A removable cover closes the elbow joint of a robot arm over its drive board, keeping out dust and knocks; it carries no arm load. The opening is a round housing 118 mm across, cut by a plane that slopes 14 degrees. The datum is where the joint's axis meets that plane. Four bosses with M3 threads stand on a 104 mm circle, at 45 degrees to the slope, 4 mm below the plane, each at the bottom of a 7 mm counterbore. A 1 mm rubber gasket on the rim should be squeezed to 0.8 mm. The board is 94 mm across and its top is 5.4 mm below the datum, and cables rise 4.5 mm above the datum. Fitters remove the cover for service. 150 a year are wanted.

ABS takes knocks and gives a finished outside straight from the mould. The shape is kept to a plain two-part tool: the walls, 2.5 mm thick, have 0.7 degrees of draft along the joint's axis, the screw wells open the same way, and the tool parts at the slanted rim. No slides are needed.

The top stands 15 mm above the datum on the axis. That leaves 8 mm between the cables and the inside. It slopes 11 degrees and has an 8 mm rounded edge.

Four columns reach past the rim and stand on the housing's bosses. They stop the cap at a rim gap of 0.8 mm, which sets the gasket's squeeze as long as the screws are turned gently. At the 1.2 N m usual for M3 in metal, a screw pulls 2 kN, or 136 MPa on the 15 mm² under its head, and ABS yields at about 40 MPa. Fitters must stop 0.2 N m above the torque that runs the screw in; that gives 330 N, 23 MPa under the head and 19 MPa on a column's foot of 18 mm². The four screws then press the gasket, 2.5 mm wide, with 1.3 kN or 1.4 MPa. Solid rubber of 60 Shore A asks about 2 MPa for this squeeze and would hold the columns off the bosses, so the gasket must be of sponge rubber, which asks about 0.1 MPa. The heads seat 11 mm above the bosses, down in wells. With seats at 10 mm, the floors of the two lower wells would reach 0.1 mm below the board's top, and their sides would meet its edge with no gap, so the cap could land on the board. At 11 mm the floors stay 0.9 mm over the board.

CAD program (CadQuery, mm):

```python
"""Elbow cap. z runs along the joint's axis from the housing's mouth; the brief's datum is at z = 112."""

from math import cos, radians, sin, tan
import cadquery as cq

CLEAR = {3: 3.4, 4: 4.5, 5: 5.5, 6: 6.6, 8: 9, 10: 11}
CAP_WALL = 2.5
CAP_DRAFT = 0.7
CAP_SEAT = 11  # above the bosses, so that the lower wells clear the board
GASKET_GAP = 0.8


class ELBOW:
    r = 59
    seam = 112
    seam_slope = 14
    top = 127
    top_slope = 11
    edge = 8
    cap_screws = 4
    cap_pcd = 104
    cap_start = 45


Z = cq.Vector(0, 0, 1)


def polar(r, angle, z=0):
    return cq.Vector(r * cos(radians(angle)), r * sin(radians(angle)), z)


def slope(z, angle):
    """A plane across a housing that rises toward its branch."""
    return cq.Plane(origin=(0, 0, z), xDir=(1, 0, 0), normal=(0, -sin(radians(angle)), cos(radians(angle))))


def cap_bosses(j):
    """Tops of the bosses for the cap's screws, just under the seam."""
    points = [polar(j.cap_pcd / 2, j.cap_start + 360 * k / j.cap_screws) for k in range(j.cap_screws)]
    return [cq.Vector(p.x, p.y, round(j.seam + p.y * tan(radians(j.seam_slope)) - 4)) for p in points]


def taper(r, at, z0, z1, sign=-1):
    """A drafted round with radius r at a point, which narrows upward, or with sign 1 widens."""
    r0, r1 = (r + sign * z * tan(radians(CAP_DRAFT)) for z in (z0, z1))
    return cq.Solid.makeCone(r0, r1, z1 - z0, at + Z * z0, Z)


def dome(j, inset):
    above = cq.Workplane(slope(j.top - inset, j.top_slope)).rect(4 * j.r, 4 * j.r).extrude(2 * j.r)
    return (
        cq.Workplane(obj=taper(j.r - inset, Z * j.seam, -j.r / 2, j.r))
        .cut(above)
        .faces(">Z")
        .edges()
        .fillet(j.edge - inset)
    )


def cap_rim(j):
    return slope(j.seam + GASKET_GAP / cos(radians(j.seam_slope)), j.seam_slope)


j = ELBOW

post = j.r - CAP_WALL + 0.5 - j.cap_pcd / 2
room = dome(j, CAP_WALL)
for p in cap_bosses(j):
    room = room.cut(cq.Workplane(obj=taper(post, p + Z * (CAP_SEAT - CAP_WALL), 0, j.r, 1)))

below = cq.Workplane(cap_rim(j)).rect(4 * j.r, 4 * j.r).extrude(-2 * j.r)
piece = dome(j, 0).cut(room).cut(below)
for p in cap_bosses(j):
    piece = (
        piece.union(cq.Workplane(obj=taper(3, p, 0, CAP_SEAT - 1, 1)))
        .cut(cq.Workplane(obj=taper(3.05, p + Z * CAP_SEAT, 0, j.r, 1)))
        .cut(cq.Workplane(obj=taper(CLEAR[3] / 2, p + Z * CAP_SEAT, -CAP_SEAT - 1, 0.5)))
    )

result = piece
```
